Guests take their plates from this tray on a serving robot. Staff pull it off by hand to wash it.
- Datum: the middle of the top face of the 3 mm carrier plate below, 424 x 394 mm with round corners; x across the robot.
- Grommets in the carrier: bore 3.6 mm, 1.5 mm high, at (±178, ±70) mm.
- Screw heads on the carrier, 2.2 mm high, at (±50, ±172).
- Hole in the carrier's middle: 7 mm.
- LED strips on the carrier at x = ±196, and their leads, up to 2.4 mm high; the leads come in from one end at x = ±30 and turn outward along y = -150.
- Light bars along both sides: 208 mm long, 11 mm high; they shine outward.
- Brackets at both ends: 144 mm wide, 21 mm high, to be hidden. Their inner faces stand 201 mm from the middle; screw heads and a socket on them reach in to 198 mm.
- Room: 404 mm between two upright walls, 470 mm across.
- Load: 10 kg, even in one spot. A loose mat of 393 x 363 mm, 1.5 mm thick, lies inside.
- Spilt drinks must stay in. The robot brakes at up to 1.5 m/s2. 6,000 a year.

Spills and washing both ask for a dish without holes or seams, so it is one ABS moulding, 430 x 400 mm, 2.5 mm thick. The sprue stands underneath, and the food side stays unbroken.

Four 4 mm pegs press into the 3.6 mm grommets: a firm hold that still pulls off by hand. The floor's underside lies 3 mm above the carrier, just over the leads and the screw heads. Eight ribs fill that gap and stand on the carrier, so the carrier takes the weight. Between ribs the widest span is 90 mm; 10 kg in one spot, spread over a strip as wide, gives about 24 MPa.

The rim is hollow, with 2.5 mm walls, and reaches down over the carrier's edge. At the sides it stands 12.5 mm above the floor and closes over the light bars, with a notch for their light. At the ends it stands 22.5 mm above the floor, where it hides the brackets and is notched from outside for their screw heads and socket. This height runs on round all four corners and slopes down to the sides without a dip. Inside corners are rounded, so they wipe clean.

Spilt drinks set the rim's height at the corners. A rim only 3.5 mm above the floor there would leave 2 mm of depth over the mat, about 0.3 L on a level floor and less as the robot sets off; half a litre would run over. So low a rim would also be solid, up to 5 mm thick, and would show sink marks. With the high corners the dish holds about 1.5 L on the level. When the robot brakes, the drink tilts by 1.5 / 9.8 = 0.153: 21 mm deep over the mat at the end, it reaches 137 mm back, which is about half a litre. It stands above the level of the sides' rim for 10 / 0.153 = 65 mm from the end, and the high rim runs on for 80 mm. Waves come on top of that, so brake with half a litre in a trial tray before the mould is cut.

The model, in build123d:

```python
"""Tray."""

import functools
import math
from build123d import *

DRAFT = 0.6
TAPER = math.tan(math.radians(DRAFT))
TRAY = (215, 1500, (200, 95), (200, 95), None)
TRAY_WALL = 2.5
TRAY_R = 1.2
TRAY_FLOOR = 8.5
CARRIER_T = 3
SIDE_RISE, END_RISE = (78, 21, 20), (104, 31, 20)  # side view of the rim: (y, height, radius) where the low sides end, and where the high ends begin
RISE_ROWS = ((0, 20.3), (40, 7.6))  # the rim's inner wall, in one slope
LIGHT_HALF = 104
LIGHT_H = 14
TRAY_PEG = (178, 70)
TRAY_PEG_D = 4
GROMMET_UP = 1.5
TRAY_PEG_DOWN, TRAY_STUB_D = 1.5, 4.3
RIB_L, RIB_T, RIBS = 130, 1.8, [(85, 45), (85, 130)]
BRACKET_W = 144
BRACKET_H = 28


def both(points):
    """Each point and its mirror image across the middle plane."""
    return [(side * p[0], *p[1:]) for p in points for side in (1, -1)]


def quarters(points):
    return [(x, end * y) for end in (-1, 1) for x, y in both(points)]


def block(x0, x1, y0, y1, z0, z1):
    return Solid.make_box(abs(x1 - x0), abs(y1 - y0), abs(z1 - z0), Plane((min(x0, x1), min(y0, y1), min(z0, z1))))


def peg(at, way, d, length):
    """A drafted boss or core pin, d across at its tip and growing along way."""
    return Solid.make_cone(d / 2, d / 2 + length * TAPER * 1.5, length, Plane(at, z_dir=way))


def outline(plan, inset=0, z=0):
    """A plan of bowed sides and round corners, moved in by inset."""
    half, side_r, front, rear, end_r = plan
    ends = []
    for way, (reach, r) in ((-1, front), (1, rear)):
        cy = reach - r
        for _ in range(12):
            cx = half - side_r + math.sqrt((side_r - r) ** 2 - cy**2)
            cy = reach - end_r + math.sqrt((end_r - r) ** 2 - cx**2) if end_r else cy
        first, last = math.asin(cy / (side_r - r)), math.acos(cx / (end_r - r) if end_r else 0)
        ends.append([(cx + (r - inset) * math.cos(a), way * (cy + (r - inset) * math.sin(a)), z) for a in (first, (first + last) / 2, last)])
    right = [*ends[0][::-1], (half - inset, 0, z), *ends[1]]
    ring = [*right, (0, rear[0] - inset, z), *((-x, y, z) for x, y, _ in right[::-1]), (0, inset - front[0], z), right[0]]
    spans = [ring[k:k + 3] for k in range(0, 16, 2)]
    return Wire([Edge.make_line(a, c) if b[0] == 0 and not end_r else Edge.make_three_point_arc(a, b, c) for a, b, c in spans])


def stack(plan, rows, more=0):
    """The body through a plan at rows of (height, inset)."""
    return Solid.make_loft([outline(plan, inset + more, z) for z, inset in rows], ruled=True)


def contour(corners, inset=0):
    """A closed wire through anticlockwise corners (u, v) or (u, v, radius), moved in by inset."""
    points, edges, arcs = [Vector(c[0], c[1]) for c in corners], [], []
    for k, p in enumerate(points):
        a, b = (p - points[k - 1]).normalized(), (points[(k + 1) % len(points)] - p).normalized()
        turn = math.atan2(a.cross(b).Z, a.dot(b))
        inward = Vector(-a.Y - b.Y, a.X + b.X).normalized()
        p += inward * (inset / math.cos(turn / 2))
        r = corners[k][2] - inset * math.copysign(1, turn) if corners[k][2:] and corners[k][2] else 0
        back = r * abs(math.tan(turn / 2))
        arcs.append((p - a * back, p + inward * math.copysign(r / math.cos(turn / 2) - r, turn), p + b * back, r))
    for k, (start, middle, end, r) in enumerate(arcs):
        edges.append(Edge.make_line(arcs[k - 1][2], start))
        if r:
            edges.append(Edge.make_three_point_arc(start, middle, end))
    return Wire(edges)


def symmetric(right):
    """The corners of the right half, from below, and their mirror images."""
    return [*right, *((-c[0], *c[1:]) for c in right[::-1])]


def along_x(corners, x0, x1, in0=0, in1=None):
    """A (y, z) contour drawn from x0 to x1, moved in by in0 and in1 there."""
    return Solid.make_loft([Plane.YZ.offset(x) * contour(corners, i) for x, i in ((x0, in0), (x1, in0 if in1 is None else in1))], ruled=True)


def along_y(corners, y0, y1, in0=0, in1=None):
    """The same for an (x, z) contour."""
    return Solid.make_loft([Plane.XZ.offset(-y) * contour(corners, i) for y, i in ((y0, in0), (y1, in0 if in1 is None else in1))], ruled=True)


def blended(shape, radius, where, least=37):
    """Rounds the creases of so many degrees or more whose middles pass the test."""
    solid, normals = shape.solid(), {}
    for face in solid.faces():
        for edge in face.edges():
            if where(edge @ 0.5):
                normals.setdefault(edge, []).append(face.normal_at(edge @ 0.5))
    return solid.fillet(radius, [e for e, n in normals.items() if len(n) == 2 and n[0].get_angle(n[1]) > least])


def at_height(*heights):
    return lambda p: any(abs(p.Z - z) < 0.01 for z in heights)


X = Vector(1, 0, 0)
Z = Vector(0, 0, 1)
CUT, KEEP = Mode.SUBTRACT, Mode.INTERSECT


def rises(inset=0):
    """The floor and the raised rim round it: low over the lights, high at the ends and round the corners, so that spilt drinks stay in."""
    body = along_x(symmetric([(215, -6), (215, END_RISE[1]), END_RISE, SIDE_RISE]), -230, 230, inset)
    floor = TRAY_FLOOR - 3 * inset
    return body - blended(stack(TRAY, RISE_ROWS, -inset) & block(-230, 230, -215, 215, floor, 50), TRAY_R, at_height(floor))


def light_notch(x0, x1, inset=0):
    return along_x(symmetric([(LIGHT_HALF + 0.8, -10), (LIGHT_HALF, 6, 3), (LIGHT_HALF - 20, LIGHT_H, 12)]), x0, x1, inset)


def end_notch(y0, y1):
    return along_y(symmetric([(BRACKET_W / 2 + 3, -10), (BRACKET_W / 2 + 1, BRACKET_H - 2, 2)]), y0, y1)


def tray_room(inset=TRAY_WALL):
    """The hollow under the floor, and the pocket that runs all round under the rim."""
    rows, roof = ((-1, 0), (39, 1.2)), TRAY_FLOOR - inset
    hollow = blended(block(-230, 230, -215, 215, -8, roof) & stack(TRAY, rows, inset), TRAY_R, at_height(roof))
    pocket = rises(inset) & (stack(TRAY, rows, inset + 0.2) & block(-230, 230, -215, 215, CARRIER_T, 50))
    return hollow + blended(pocket, TRAY_R, lambda p: p.Z > CARRIER_T + 0.1)


RIB_SECTION = symmetric([(RIB_T / 2 - 0.1, CARRIER_T), (RIB_T / 2, TRAY_FLOOR - TRAY_WALL, TRAY_R / 2), (RIB_T, TRAY_FLOOR - TRAY_WALL), (RIB_T, TRAY_FLOOR - 1)])


@functools.cache
def make_tray():
    """A closed dish. Its pegs stand in the carrier's grommets, and it pulls off for washing. z = 0 is the carrier's underside, 3 mm below its top face."""
    with BuildPart() as tray:
        add(rises())
        add(stack(TRAY, ((0, 0), (40, 1.2))), mode=KEEP)
        add(tray_room(), mode=CUT)
        for side in (1, -1):
            add([light_notch(side * 207, side * 230), end_notch(side * 195, side * 215)], mode=CUT)
        rib = Solid.extrude(Face(Plane.YZ.offset(-RIB_L / 2) * contour(RIB_SECTION)), X * RIB_L)  # the ribs stand on the carrier
        add([Pos(x, y) * rib for x, y in quarters(RIBS)])
        r, seat = TRAY_PEG_D / 2, CARRIER_T + GROMMET_UP
        pin = turned([(0, -TRAY_PEG_DOWN), (r - 0.6, -TRAY_PEG_DOWN), (r, 1 - TRAY_PEG_DOWN), (r + 0.06, seat), (r + 1.4, seat), (r + 1.5, TRAY_FLOOR - 2), (0, TRAY_FLOOR - 2)])
        add([Pos(x, y) * pin for x, y in quarters([TRAY_PEG])])
        add(peg((0, 0, -TRAY_PEG_DOWN), Z, TRAY_STUB_D, TRAY_FLOOR))  # the stub of the sprue, through a hole in the carrier
    return tray.part


def turned(corners):
    """A solid of revolution about z through anticlockwise (radius, z) corners."""
    with BuildPart() as body:
        revolve(Plane.XZ * Face(contour(corners)), Axis.Z)
    return body.part


result = make_tray()
```
